Fourteen joints' ends in each hydraulic manipulator need the same plain bearing, 280 a year. It is fixed in an 80 mm seat at least 50 mm deep and turns slowly on a hardened, ground pin of 69.92 mm, with about 0.08 mm of play. The worst joint, at the gripping jaws, puts 125 kN on one bearing. Beside the seat there is a 5 mm gap to the next link, whose side thrust the bearing must take with 0.5 mm of end play. An O-ring of 99 × 6 mm closes that gap against sand. For eight of the fourteen, grease leaves the pin 22 mm inside the seat's face; for the other six it leaves the pin between the joint's two bearings, and enters each at its inner end.

Slow swinging under high load, with grease and some sand, suits phosphor bronze on a hardened pin. The bush is turned in one piece with its flange, so one part takes both radial load and side thrust.

The body is 44 mm long and 80.09 mm outside, a press fit. I bore it to 70.07 mm because pressing closes it by about 0.07 mm, which leaves the wanted play. The flange is 4.5 mm thick, so 0.5 mm of the gap stays free. At 100 mm across, it stretches the O-ring slightly and holds it in place.

A groove 9 mm wide and 1.5 mm deep leads grease round the pin. In eight places it meets the grease hole; in the other six, grease is pressed to it through the play, along 17.5 mm of bore from the inner end. The remaining 37.5 mm of bore carries 125,000 / (70 × 37.5) = 48 MPa, acceptable for slow movement.

CAD program (FreeCAD, mm):

```python
"""Link bush."""

import FreeCAD as App
import Part
from FreeCAD import Vector

END_PLAY = 0.5
LINK = dict(pin=70, seat=80, flange=100, bush=44, play=END_PLAY)  # pin, bush seat and bush flange diameters; bush length
BUSH_PRESS, BUSH_CLOSE = 0.09, 0.07  # a bush is bored larger by what it closes in when pressed
GAP, LEAD_IN = 5, 1
GROOVE_W = 9
GROOVE_DEPTH = 1.5


def section(points):
    """Half a section, (r, z), to revolve about z."""
    corners = [Vector(r, 0, z) for r, z in points]
    return Part.Face(Part.makePolygon(corners + corners[:1]))


size = LINK
length = size["bush"]

inside, outside, flange = (size["pin"] + BUSH_CLOSE) / 2, (size["seat"] + BUSH_PRESS) / 2, GAP - size["play"]
piece = section([(inside + LEAD_IN, -length), (outside - LEAD_IN, -length), (outside, LEAD_IN - length), (outside, 0), (size["flange"] / 2, 0),
                 (size["flange"] / 2, flange), (inside + LEAD_IN, flange), (inside, flange - LEAD_IN), (inside, LEAD_IN - length)]).revolve(
                     Vector(0, 0, 0), Vector(0, 0, 1), 360)
groove = Part.makeCylinder(size["pin"] / 2 + GROOVE_DEPTH, GROOVE_W, Vector(0, 0, -(length + GROOVE_W) / 2))

result = piece.cut(groove)
Part.show(result)
```
